Each wire of a data cable is to be joined to a circuit board without stripping its insulation. This contact makes the joint when the wire is pushed onto it.

1. Datum: the board's rear face. The board is 1.2 thick, with a 0.8 plated hole for soldering.
2. Wires are solid copper, 0.40 to 0.64 across, 0.9 to 1.5 over the insulation. They lie parallel to the board.
3. Seated, a wire's centre is 5.45 to 5.75 from the datum. It can be 0.2 off to either side.
4. A plastic cap supports the wire on both sides of the contact. Its pocket ends 7.8 from the datum and is there 2.05 x 0.55, the short side along the wire.
5. Push: about 33 N toward the board. Current: 1.5 A.
6. Neighbours are at least 2.6 apart, centre to centre.
7. Quantity: 4,000,000 a year, eight to a product.

A forked blade cuts the insulation and grips the copper in one push. It is stamped from 0.4 phosphor bronze, which keeps some spring in the arms, and tinned for soldering and contact.

The slot is 0.32 wide, 0.08 less than the thinnest copper, and 0.8 of the strip's thickness, which a punch can still make. A mouth 1.05 wide catches a wire that lies off centre. The slot proper starts 6.4 from the board, so every seated wire is at least 0.65 inside it.

The blade is 1.9 wide, leaving arms of 0.79 at the slot's root. The thickest copper is twice the slot's width, so it may bend the arms for good; the remaining grip must be measured.

The arms also need room to spread. That copper pushes each out by up to 0.16 at the wire, 1.85 above the slot's root. On a straight blade with a mouth 1.1 deep, the tip is 3.9 above the root. There this grows to 0.34 if the arm turns at its root, or 0.43 if it bends along its length; the cap's pocket leaves such a blade 0.08 a side, up to 0.35 too little. So the mouth is only 0.5 deep, which keeps the tip down to 6.9 from the board, and the sides taper from 1.9 at the slot's root to 1.3 at the tip, with corner radii of 0.1 there. Each tip moves out by 0.36 at most, and spread they measure 2.02 across in the pocket's 2.05. The thickest copper, 0.2 off centre, reaches 0.52 from the middle and the mouth 0.525, so it is still caught. So short a mouth is steep, 36 degrees a side, and the push must be measured with that copper.

Two shoulders of 0.7 stand on the board and take the push. The 0.5 tail passes through it and 0.4 beyond.

The model, in CadQuery:

```python
"""IDC contact."""

import cadquery as cq

BOARD_Y = 11.6
BOARD_T = 1.2
TAIL_OUT = 0.4
BOARD_BACK = BOARD_Y + BOARD_T
IDC_T, IDC_W, IDC_TAIL, IDC_SLOT, IDC_SLOT_L, IDC_MOUTH, IDC_TIP = 0.4, 1.9, 0.5, 0.32, 3.3, (1.05, 0.5), 19.7
IDC_TIP_W = 1.3  # the arms taper to this, for room to spread in the cap's pocket


def idc_half():
    """One side of the blade, from its tail to the root of its slot; y = 0 is the shoulder that stands on the board."""
    tip, tail = IDC_TIP - BOARD_BACK, -BOARD_T - TAIL_OUT
    return [(IDC_TAIL / 2, tail, 0.2), (IDC_TAIL / 2, 0, 0.1), (IDC_W / 2, 0, 0.2), (IDC_W / 2, tip - IDC_SLOT_L), (IDC_TIP_W / 2, tip, 0.1),
            (IDC_MOUTH[0] / 2, tip), (IDC_SLOT / 2, tip - IDC_MOUTH[1]), (IDC_SLOT / 2, tip - IDC_SLOT_L)]


half = idc_half()
right = [(p[0], p[1]) for p in half]
left = [(-x, y) for x, y in reversed(right)]

idc = (
    cq.Workplane("XY")
    .polyline(right)
    .threePointArc((0, right[-1][1] - IDC_SLOT / 2), left[0])
    .polyline(left)
    .close()
    .extrude(IDC_T / 2, both=True)
)

# corner radii, on both sides of the blade
for x, y, r in (p for p in half if len(p) == 3):
    for side in (1, -1):
        idc = idc.edges("|Z").edges(cq.selectors.NearestToPointSelector((side * x, y, 0))).fillet(r)

result = idc
```
